Between an adjusting screw and a coil spring we need a small seat, one per tool, 200 a year. The tool is a cleanroom pick for photomasks, so no metal dust, please.

The screw is M3 with a plain flat end. It pushes the seat along the spring's axis and turns against it. Backed right out, its end still stands 6.5 mm below the roof it is threaded through, and at that point the seat's top should lie flat on the roof.

The spring is 12 mm outside, of 1 mm wire, and 61 mm long when free. It pushes with 7 to 22 N, and its shortest working length is 21.4 mm, from the seat to the floor of its pocket. It must not buckle or wander as its far end swings. The channel around it is 16.4 mm wide. Isopropanol and water get in.

Acetal lets the screw's end turn against it without shedding metal, and it bears the solvent. A small round piece like this is turned from rod and parted off.

A cup 6.5 mm deep slips over the screw's end. That depth puts the seat's top on the roof just as the screw is backed right out. The cup is 3.2 mm wide, loose on the M3 thread, with a mouth of 4.4 mm so it finds the screw.

The flange is 12 mm across, like the spring, and 1.5 thick. Below it a 9 mm spigot runs 16 mm into the spring's 10 mm bore. A free spring over five times as long as it is wide could bow sideways, and the spigot steadies its upper part. At the shortest length, 21.4 − 16 leaves 5.4 mm between the spigot and the pocket's floor. A 1 mm chamfer leads the coils on.

The model, in FreeCAD:

```python
"""Spring seat. The cup slips over the screw's end, and the spigot guides the spring."""

import FreeCAD as App
import Part
from FreeCAD import Vector

SCREW_D = 3
SCREW_LENGTH = 20
HEAD_H = 3
SCREW_SUNK = 3.5  # from the mouth of the recess down to the top of the screw's head, as first set; 0 when backed right out
SCREW_IN = 4  # further, until the head bottoms in its recess
RECESS_DEPTH = SCREW_SUNK + HEAD_H + SCREW_IN
ROOF_T = RECESS_DEPTH + 2 * SCREW_D  # the roof's thickness at the adjuster
SEAT_D, SEAT_T = 12, 1.5
CUP_D, CUP_MOUTH, CUP_DEPTH = 3.2, 4.4, HEAD_H + SCREW_LENGTH - ROOF_T
SPIGOT_D, SPIGOT_LENGTH, SPIGOT_CHAMFER = 9, 16, 1

bottom = -(SEAT_T + SPIGOT_LENGTH)
seat = Part.makeCylinder(SEAT_D / 2, SEAT_T, Vector(0, 0, -SEAT_T))
spigot = Part.makeCylinder(SPIGOT_D / 2, SEAT_T + SPIGOT_LENGTH, Vector(0, 0, bottom))
seat = seat.fuse(spigot).removeSplitter()
seat = seat.makeChamfer(SPIGOT_CHAMFER, [e for e in seat.Edges if abs(e.CenterOfMass.z - bottom) < 0.01])

sink = (CUP_MOUTH - CUP_D) / 2  # 90 degree countersink
seat = seat.cut(Part.makeCylinder(CUP_D / 2, CUP_DEPTH, Vector(0, 0, -CUP_DEPTH)))
seat = seat.cut(Part.makeCone(CUP_D / 2, CUP_MOUTH / 2, sink, Vector(0, 0, -sink)))

result = seat.removeSplitter()
Part.show(result)
```
